- Job: half of one leg of the cross that stiffens an aircraft frame's nose. It also holds one front corner of the pilot's foot plate.
- Datum: on the left lower rail's axis; x forward, y toward the left, z up.
- That rail is a 40 mm tube along (0.82, -0.06, 0.57).
- The far end meets the cross's unbroken leg, a 25 mm tube. Its axis passes through (144, -247, 99) and runs along (0.48, 0.82, 0.33). Beyond it, a like tube carries this piece's leg on to the right lower rail, 580 mm from the datum.
- The foot plate's support joins 170 mm from the datum. A bracing foot puts 500 N there, and the other foot as much on the unbroken leg.
- Twelve are needed a year. The frame is 6061, and is aged when complete.

Two tubes can't both pass through the middle of a cross. One leg runs through unbroken, and this piece ends on it, 303 mm from the rail's axis.

The foot sets the section. The crossing is no firm support: with both feet braced, each leg carries its own load from rail to rail, over 580 mm. Taken as simply supported at the rails, 500 N at 170 mm gives 500 x 170 x 410 / 580 = 60 N m. A 25 x 1.5 tube has 614 mm³, so it sees 98 MPa against about 170 at aged welds. It also matches the outside of the leg it meets.

The piece is sawn from 6061 tube, and each end has its own notch: 40.25 mm across for the rail and 25.25 for the brace. Both are cut at the angle at which the tubes meet, so the weld gap stays small. A 3 mm hole vents the tube while it is welded shut.

The model, in CadQuery:

```python
"""Lower nose stay. The origin is the brief's datum, but z runs along the stay toward the unbroken leg, and x square to it, on the rail's forward side."""

import math
import cadquery as cq


class Tube:
    def __init__(self, d, wall):
        self.d, self.wall = d, wall


class Run:
    """A straight length of tube, by two points on its axis."""

    def __init__(self, a, b, size):
        self.a, self.b, self.size = a, b, size


class Strut:
    """A straight tube, notched at both ends for the tubes that it meets."""

    def __init__(self, run, hosts):
        self.run, self.hosts = run, hosts


SLIM, LIGHT = Tube(40, 1.5), Tube(25, 1.5)  # walls
NOTCH_PLAY = 0.25
VENT_D, VENT_AT = 3, 90  # lets the air out of a tube that is welded shut
PITCH = 7.4  # the waist falls toward the nose
WAIST = cq.Location((12, 0, 582), (0, 1, 0), PITCH)
WAIST_Y, KINK_U, TAPER = 320, 810, 13
NOSE_U = 1270
SKID_Y, SKID_Z, TOE_X = 255, 29, 705
NOSE_CROSS_Z = (105, 295)


def tan(angle):
    return math.tan(math.radians(angle))


def point(place, *xyz):
    return cq.Vector((place * cq.Location(cq.Vector(*xyz))).toTuple()[0])


def heading(run):
    return (run.b - run.a).normalized()


def square_to(way, axis):
    return (way - axis * way.dot(axis)).normalized()


def where(run, z):
    """The point of a run at that z."""
    return run.a + (run.b - run.a) * ((z - run.a.z) / (run.b.z - run.a.z))


def nearest(run, other):
    """The point of a run that lies closest to another's axis."""
    normal = heading(other).cross(heading(run).cross(heading(other)))
    return run.a + heading(run) * ((other.a - run.a).dot(normal) / heading(run).dot(normal))


def waist_y(u):
    return WAIST_Y - max(abs(u) - KINK_U, 0) * tan(TAPER)


def on_waist(u, side):
    return point(WAIST, u, side * waist_y(u), 0)


def nose_leg(side):
    """The straight run of the lower rail from the skid up to the nose."""
    return Run(cq.Vector(TOE_X, side * SKID_Y, SKID_Z), on_waist(NOSE_U, side), SLIM)


def strut(a, b, size, first, second):
    line = Run(a, b, size)
    return Strut(Run(nearest(line, first), nearest(line, second), size), (first, second))


def lower_nose_stay():
    low, high = NOSE_CROSS_Z
    r, l = (nose_leg(side) for side in (-1, 1))
    brace = strut(where(r, z=low), where(l, z=high), LIGHT, r, l)
    return strut(where(l, z=low), where(r, z=high), LIGHT, l, brace.run)


def strut_place(s):
    way = heading(s.run)
    return cq.Plane(s.run.a, square_to(heading(s.hosts[0]), way), way).location


def notch(place, run, host, play=NOTCH_PLAY):
    """The cutter that seats a run, which starts at its host, on that host: its plane in the piece, and its diameter."""
    way = heading(host)
    out = square_to(heading(run), way)
    centre = nearest(host, run) - out * (play / 2)
    return cq.Plane(place.inverse * cq.Plane(centre, out, way).location), host.size.d + play


def backward(run):
    return Run(run.b, run.a, run.size)


def strut_notches(s):
    return [notch(strut_place(s), run, host) for run, host in zip((s.run, backward(s.run)), s.hosts)]


s = lower_nose_stay()

size = s.run.size
tube = (
    cq.Workplane("XY")
    .circle(size.d / 2)
    .circle(size.d / 2 - size.wall)
    .extrude((s.run.b - s.run.a).Length)
)
for plane, d in strut_notches(s):
    tube = tube.cut(cq.Workplane(plane).circle(d / 2).extrude(2 * d, both=True))

vent = cq.Workplane("YZ").center(0, VENT_AT).circle(VENT_D / 2).extrude(-size.d)

result = tube.cut(vent)
```
